Please design the upright track for the fork carriage of a small driverless truck. There is one on each side, so 180 a year.

Measured from the truck's centre line, the frame offers a flat backing face at 200 mm. Two rollers run in each track, 52.5 mm in diameter and 17 mm wide, centred 181 mm out. A small side roller in each roller's stud reaches 193.8 mm and needs 0.2 mm of play. Shims under the studs, 0.5 to 1.5 mm thick and nominally 1 mm, set that play at assembly. Roller centres travel between 108 and 647 mm above the floor. Each roller pushes forward or back with up to 4.7 kN.

The lift screw's upper support lies on top of both tracks at 705 mm and presses down with up to 7.5 kN in all. Nothing may hang lower than 30 mm above the floor. Expect damp, and grease on the running faces.

A rolled mast channel with parallel flanges (those of ordinary U channel slope by about 8 % inside) already has the three running faces, so the only work is sawing, welding to the frame and milling the top. S355 suits both the welds and the roller pressure.

The section is 65 × 30 mm with 6 mm walls. That leaves 53 mm between the flanges, half a millimetre more than the roller. The web's inner face falls at 194 mm, which gives the side roller its nominal 0.2 mm; the shims make up for what rolling and welding shift. The flanges reach in to 170 mm and cover the roller's full width.

At 675 mm long it runs from 30 to 705 mm, past both ends of the rollers' travel. Saw it to 677 mm: the top is milled down to 705 mm after welding, together with its partner, so the screw's support lies flat.

The place to watch is the flange root: 4.7 kN acts about 13 mm from the web on 6 mm of steel. I want a strain test there before release.

CAD program (build123d, mm):

```python
"""Lift channel, as finished. z = 0 is its lower end, 30 above the floor.
y = 0 is its back, 200 from the truck's centre line, and +y points toward that line."""

from build123d import *

CLEAR = 30
CHANNEL_W = 65
CHANNEL_H = 30
CHANNEL_WALL = 6
CHANNEL_TOP = 705
Z = Vector(0, 0, 1)


def outline(corners, radius=0.0):
    """A closed sketch through the corners. A third number rounds that corner, radius all others."""
    with BuildSketch() as sketch:
        Polygon(*[c[:2] for c in corners], align=None)
        for corner in corners:
            if r := corner[2] if len(corner) > 2 else radius:
                fillet(sketch.vertices().sort_by_distance((*corner[:2], 0))[0], r)
    return sketch.sketch


w, h, t = CHANNEL_W / 2, CHANNEL_H, CHANNEL_WALL
with BuildPart() as channel:
    extrude(outline([(-w, 0), (w, 0), (w, h), (w - t, h), (w - t, t), (t - w, t), (t - w, h), (-w, h)]), CHANNEL_TOP - CLEAR, Z)

result = channel.part
```
